A hoist's drive pinion, with 9 teeth of module 2 at 25°, turns two identical wheels on opposite sides of it, and both must bear at once, or one carries the load of two. Each wheel sits 44 mm from the pinion, turns 9/34 as fast, and passes 191 N m at the rating, four times that at most, to a spindle through seven stubs of module 3 teeth, 22.8 mm across; the spindles drive a common 22-tooth gear on the pinion's axis, and both stand 0.1 mm above the level of that axis. Between the spindle's shoulder and a bush flange there is 15.8 mm, the greased housing has a radius of 37.5 mm round each spindle, and the yearly number is 12,000.

To share the load, two like wheels must go in at different angles. Opposite a tooth of a 9-tooth pinion lies a gap, while the 22-tooth gear shows the same on both sides. One wheel must therefore be turned by half a tooth more than the other, with its stubs unchanged.

A turn of 14.5 teeth does it. That is 153.5°, and three stubs are 154.3°; the spindles' 0.1 mm rise makes up the difference. Two timing holes, 21 mm from the centre, mark these positions. The 5 mm hole lies in line with a tooth and a stub, and the 3 mm hole 14.5 teeth away. Seen from the bush flange, with the 0.1 mm rise upward, the right-hand wheel is fitted with its large hole toward the pinion, the left-hand one with its small hole, which must lie 153.5° clockwise from the large one. With the sides swapped, or the left-hand wheel back to front, the rise adds to the difference and makes it 1.5°, about 0.3 mm at the spindle's teeth. The gears may still go together, but one wheel then carries the load of two.

The wheel has 34 teeth, is 72.1 mm across and 15.5 mm wide, which leaves 0.3 mm of end play. Its bore is broached to fit the stubs. 20MnCr5 is hobbed soft, then case-hardened for the flanks.

The part in build123d (millimetres):

```python
"""Gear wheel. The large hole lies in line with a tooth and a stub. The face at z = 0 lies on the spindle's shoulder. Seen from +z, with the spindles' rise upward, the right-hand gear goes in with this hole toward the pinion, the left-hand one with the small hole."""

from math import acos, cos, degrees, hypot, pi, radians, sin, tan
from build123d import *

WHEEL = (2, 34, 0.02, 72.1, 25)
SPINDLE = (3, 7, 0.45, 28.8, 25)
BACKLASH = 0.12
WHEEL_W = 15.5
STUB_D = 23
STUB_BORE = 18
TIMING_R = 21
TIMING_TEETH = 14.5


def polar(r, angle, at=(0, 0)):
    return at[0] + r * cos(radians(angle)), at[1] + r * sin(radians(angle))


def teeth(module, count, shift, tip, pressure, thinner=BACKLASH, root=None, corner=0.3):
    """An involute outline with a tooth on +x."""
    alpha, pitch = radians(pressure), module * count / 2
    base, root = pitch * cos(alpha), root or pitch + (shift - 1.25) * module
    half = (module * (pi / 2 + 2 * shift * tan(alpha)) - thinner) / 2 / pitch + tan(alpha) - alpha
    radii = [max(base, root) + (tip / 2 - max(base, root)) * f for f in (0, 0.08, 0.3, 0.6, 1)]
    flank = [(r, degrees(half - tan(acos(base / r)) + acos(base / r))) for r in radii]
    foot, step = flank[0][1], 360 / count
    with BuildSketch() as face:
        with BuildLine():
            for at in (k * step for k in range(count)):
                for side in (-1, 1):
                    Spline([polar(r, at + side * a) for r, a in flank])
                    if root < base:
                        Line(polar(root, at + side * foot), polar(base, at + side * foot))
                CenterArc((0, 0), tip / 2, at - flank[-1][1], 2 * flank[-1][1])
                CenterArc((0, 0), root, at + foot, step - 2 * foot)
        make_face()
        fillet([v for v in face.vertices() if hypot(v.X, v.Y) < root + 0.01], corner * module)
    return face.sketch


def stub_bore():
    return teeth(*SPINDLE[:3], STUB_D, SPINDLE[4], 0, STUB_BORE / 2, 0.1)


def spur_gear(gear, bore, width):
    with BuildPart() as wheel:
        with BuildSketch():
            add(teeth(*gear))
            add(bore, mode=Mode.SUBTRACT)
        extrude(amount=width)
    return wheel.part


TIMING_HOLES = [((TIMING_R, 0), 5), (polar(TIMING_R, -360 * TIMING_TEETH / WHEEL[1]), 3)]
blank = spur_gear(WHEEL, stub_bore(), WHEEL_W)
holes = TIMING_HOLES

with BuildPart() as piece:
    add(blank)
    for at, d in holes:
        with Locations(at):
            Hole(d / 2)

result = piece.part
```
